Please design the pivot eye for a short hydraulic cylinder in a demolition grab. The same piece serves both ends, so we need 400 a year.

With the pin's axis as datum:
- pin 35 mm, in two pressed bushes of 42 mm outside diameter, each 23 mm long
- 64 mm between the fixed faces on either side
- the nearest edge of a web on the jaw, 32 mm below the axis and 16 mm beyond it, away from the cylinder
- the cylinder's parts end 27 mm from the axis: a 56 mm round face of S355 at one end, and at the other a 45 mm rod of C45 bevelled down to 33 mm

Grease enters between the bushes, at right angles to the cylinder, through a G1/8 nipple.

At the relief setting the cylinder pushes with 141 kN and pulls with 96 kN. The eye swings slowly through grit and wet dust.

An eye is a short thick tube, so it is turned from tube: 60 mm outside, 42 mm bore, 62 mm long. That leaves 1 mm on each side and nearly 6 mm to the web.

Pulling is the harder case for the ring. The nipple's hole lies in the most loaded section and leaves about 454 mm² on that side; half of 96 kN makes 106 MPa. S355 carries that easily and welds well to the 56 mm face, which is S355 too. The C45 rod can harden and crack beside the weld, so that end must be preheated to about 200 °C, welded with a low-hydrogen filler and left to cool slowly.

A flat is milled 27 mm from the axis. It is 26 mm wide and gives the cylinder's end a seat to push on, while the round flanks beside it leave room for weld.

The bushes sit at the ends, with 16 mm between them as a grease chamber under the nipple. The nipple has a 16 mm spot face. The bore is finished after welding.

The part in CadQuery (millimetres):

```python
"""Cylinder eye."""

import cadquery as cq

EYE_R = 30
BUSH_D = 42
EYE_SEAT = 27.5
EYE_FLAT = 27
SPOT_D = 16
CYLINDER_EYE_L = 62
LEAD = 1  # lead-in chamfers
G18 = (9.73, 0.907)


def sleeve(outer, bore, start, end, lead=LEAD):
    """A sleeve whose bore has a lead-in at both ends."""
    return (
        cq.Workplane("XY", origin=(0, 0, start))
        .circle(outer / 2)
        .circle(bore / 2)
        .extrude(end - start)
        .faces("|Z")
        .edges(cq.selectors.RadiusNthSelector(0))
        .chamfer(lead)
    )


def nipple_seat(seat):
    """What a spot face and a G1/8 hole toward +y take out of a housing."""
    plane = cq.Workplane("XZ", origin=(0, seat, 0))
    spot = plane.circle(SPOT_D / 2).extrude(-seat / 2)
    hole = plane.circle(G18[0] / 2).extrude(seat)
    return spot.union(hole)


def greased(outer, start, end, nipple, seat):
    """A housing for bushes, with a seat for a grease nipple."""
    return sleeve(outer, BUSH_D, start, end).cut(nipple_seat(seat).translate((0, 0, nipple)))


eye = greased(2 * EYE_R, -CYLINDER_EYE_L / 2, CYLINDER_EYE_L / 2, 0, EYE_SEAT)

# the flat for the base or the rod
result = eye.cut(
    cq.Workplane("YZ", origin=(EYE_FLAT, 0, 0)).rect(2 * EYE_R, 2 * CYLINDER_EYE_L).extrude(EYE_R)
)
```
